- Shelf for two electronic units under a drone's canopy. Datum: the aircraft's vertical axis.
- It stands on four pillars on an 80 mm square, tapped M3, 8 mm deep from above.
- Satellite receiver: 30 x 46 mm, centred at x 21. Radio: 26 x 52 mm, centred at x −23. Each has two M3 threads in its underside, 5 mm deep, at y ±15.
- A flight controller on soft dampers lies 4 mm below and gives off 2.5 W.
- The canopy leaves a clear space 110 mm square.
- The units weigh 48 g together; a hard landing gives 13 g, so about 6 N.
- Both units must come out with the shelf for work on the bench.
- 100 are needed each year.

Six newtons on four pillars ask for little, so I rout the shelf from 2 mm phenolic laminate. It needs no tool and no finish.

It is 90 mm square, which puts 5 mm of sheet beyond each pillar's centre and keeps both units within its edges. M3 x 8 screws go through it and 6 mm into the pillars.

The units are fixed from below with M3 x 6 button heads, which take 4 mm of their threads. The heads are 1.65 mm high and leave about 2.3 mm to the flight controller. Because the units are screwed to the shelf alone, all three lift out together.

A slot 20 mm wide and 70 mm long runs down the middle. The receiver covers 4 mm of it, and the other 16 mm stay open between the units, so the controller's heat can rise. The slot stops 10 mm short of both edges, which keeps the two halves joined.

The part in CadQuery (millimetres):

```python
"""Deck."""

import cadquery as cq

SHEET = 2
M3_CLEAR = 3.4
HATCH = 90
DECK, DECK_POSTS = (HATCH, HATCH), (80, 80)
GNSS_X = 21
RADIO_X = -23
UNIT_SCREWS = 30


def corners(width, length, y=0):
    return [(i * width / 2, y + j * length / 2) for i in (-1, 1) for j in (-1, 1)]


UNIT_HOLES = [(x, side * UNIT_SCREWS / 2) for x in (GNSS_X, RADIO_X) for side in (-1, 1)]

deck = (
    cq.Workplane("XY")
    .rect(*DECK)
    .extrude(SHEET)
    .edges("|Z")
    .fillet(5)
    .faces(">Z")
    .workplane()
    .pushPoints(corners(*DECK_POSTS) + UNIT_HOLES)
    .hole(M3_CLEAR)
    .faces(">Z")
    .workplane()
    .slot2D(DECK_POSTS[1] - 10, 20, angle=90)
    .cutThruAll()
)

result = deck
```
